At the front of a collector arm, this post joins two parallel links to the swivelling head above. Datum: the head's upright axis and the height of the lower link pivot.

- Link pivots: 4 mm crosswise rivets, 10 mm behind the axis, at heights 0 and 16. The links straddle the post with an 8 mm gap.
- Head: a 6 mm split stem with barbs 6.9 mm across, entering from above. Its shoulder rests at height 18 and its barbs catch 20.8 mm lower. A key 3.5 mm wide and 2.2 mm deep crosses under the shoulder; the head turns about 8° each way.
- A fixed 2 mm steel comb guides the arm. Its front face is 12 mm ahead of the axis with the arm down and 18.8 mm with it up. Its slots are 11 mm wide, 6 mm at the top, with floors 6.3 mm below datum when the arm is down.
- Loads: 17 N sideways at the comb, 95 N in a link.
- 30,000 a year, 5,000 of them yellow for earth.

One moulding can hold the head, hinge the links and run in the comb. PA6-GF30 insulates the head from the steel, and the earth post needs only another colour in the same mould.

The sleeve is 10 mm in diameter with a 6.2 mm bore. Below height -2.5 the bore opens to 7.8 mm, which forms the ledge for the barbs. A notch 4.5 mm wide and 2.7 mm deep across the top takes the key and limits its turn to about 8°: the draft on both widens the gap from 0.5 mm a side at the middle to 0.65 mm at the sleeve's rim.

The tab reaches 18 mm ahead of the axis, so 1.2 mm is still in the comb at full lift. It is 3.2 mm thick, which leaves 3.9 mm each side in the wide slot and 1.4 mm in the neck. At full lift 17 N acts about 12 mm from its root: 204 N·mm on 12.5 mm³ is 16 MPa.

The post is moulded on its side, and two side cores meet at the step in the bore.

The model, in FreeCAD:

```python
"""Post."""

import math

import FreeCAD as App
import Part
from FreeCAD import Vector

DRAFT = 1  # degrees, on moulded walls; bearing bores have none
PLAY = 0.2
LINK_H = 9
LINK_W = 12
CHEEK = 2
SPACING = 16
RIVET_D = 4
SLEEVE_D, EYE_X, EYE_WEB, EYE_GAP = 10, 10, 4, 8
POST_FROM = -6.3
POST_TO = 18
NOTCH_W = 4.5
NOTCH_H = 2.7
TAB_L, TAB_H, TAB_T, TAB_R, TAB_EDGE = 18, 7.3, 3.2, 2, 0.5
YOKE_STEM = 6
BARB = 0.45
LEDGE_Z = -2.5
INSIDE = LINK_W - 2 * CHEEK


def drafted(profile, depth):
    """A closed wire on the XZ plane, extruded by depth to each side with draft."""
    end = profile.makeOffset2D(-depth * math.tan(math.radians(DRAFT)), 2)
    front, back = [
        Part.makeLoft([profile, end.translated(Vector(0, y, 0))], True, True)
        for y in (-depth, depth)
    ]
    return front.fuse(back).removeSplitter()


def knuckle(low, high, bore):
    """A notched sleeve with two eyes for the links; z = 0 is the eye far from the notch."""
    outline = Part.makePolygon([
        Vector(-SLEEVE_D, 0, low),
        Vector(SLEEVE_D, 0, low),
        Vector(SLEEVE_D, 0, high),
        Vector(NOTCH_W / 2, 0, high),
        Vector(NOTCH_W / 2, 0, high - NOTCH_H),
        Vector(-NOTCH_W / 2, 0, high - NOTCH_H),
        Vector(-NOTCH_W / 2, 0, high),
        Vector(-SLEEVE_D, 0, high),
        Vector(-SLEEVE_D, 0, low),
    ])
    base = Vector(0, 0, -2 * high)
    sleeve = drafted(outline, SLEEVE_D).common(Part.makeCylinder(SLEEVE_D / 2, 4 * high, base))

    # web
    gap_low = Vector(EYE_X, 0, SPACING / 2 - EYE_GAP / 2)
    gap_mid = Vector(EYE_X - EYE_GAP / 2, 0, SPACING / 2)
    gap_high = Vector(EYE_X, 0, SPACING / 2 + EYE_GAP / 2)
    sides = Part.makePolygon([
        gap_low,
        Vector(EYE_X, 0, -EYE_WEB),
        Vector(0, 0, -EYE_WEB),
        Vector(0, 0, SPACING - EYE_WEB / 2),
        Vector(EYE_X, 0, SPACING + EYE_WEB),
        gap_high,
    ])
    gap = Part.Arc(gap_high, gap_mid, gap_low).toShape()
    web = drafted(Part.Wire(sides.Edges + [gap]), EYE_WEB / 2)

    eyes = []
    holes = [Part.makeCylinder((bore + PLAY) / 2, 4 * high, base)]
    eye_t = INSIDE / 2 - PLAY
    eye_end = LINK_H / 2 - eye_t * math.tan(math.radians(DRAFT))
    for z in (0, SPACING):
        for side in (-1, 1):
            eyes.append(Part.makeCone(LINK_H / 2, eye_end, eye_t, Vector(EYE_X, 0, z), Vector(0, side, 0)))
        holes.append(Part.makeCylinder((RIVET_D + PLAY) / 2, LINK_W, Vector(EYE_X, -LINK_W / 2, z), Vector(0, 1, 0)))
    return sleeve.multiFuse([web] + eyes).removeSplitter().cut(holes)


body = knuckle(POST_FROM, POST_TO, YOKE_STEM)

left, right = -TAB_L, 1 - SLEEVE_D / 2
bottom, top = POST_FROM, POST_FROM + TAB_H
bend = TAB_R * (1 - math.sqrt(0.5))  # from the corner's sides to the middle of its arc
p1 = Vector(left + TAB_R, 0, bottom)
p2 = Vector(right, 0, bottom)
p3 = Vector(right, 0, top)
p4 = Vector(left + TAB_R, 0, top)
p5 = Vector(left, 0, top - TAB_R)
p6 = Vector(left, 0, bottom + TAB_R)
outline = Part.Wire([
    Part.makeLine(p1, p2),
    Part.makeLine(p2, p3),
    Part.makeLine(p3, p4),
    Part.Arc(p4, Vector(left + bend, 0, top - bend), p5).toShape(),
    Part.makeLine(p5, p6),
    Part.Arc(p6, Vector(left + bend, 0, bottom + bend), p1).toShape(),
])
tab = drafted(outline, TAB_T / 2)
sides = [e for e in tab.Edges if abs(abs(e.CenterOfMass.y) - TAB_T / 2) < 1e-3]
tab = tab.makeFillet(TAB_EDGE, sides)

post = body.fuse(tab).removeSplitter()
# room for the yoke's barbs
post = post.cut(Part.makeCylinder(YOKE_STEM / 2 + 2 * BARB, LEDGE_Z - POST_FROM, Vector(0, 0, POST_FROM)))

result = post
Part.show(result)
```
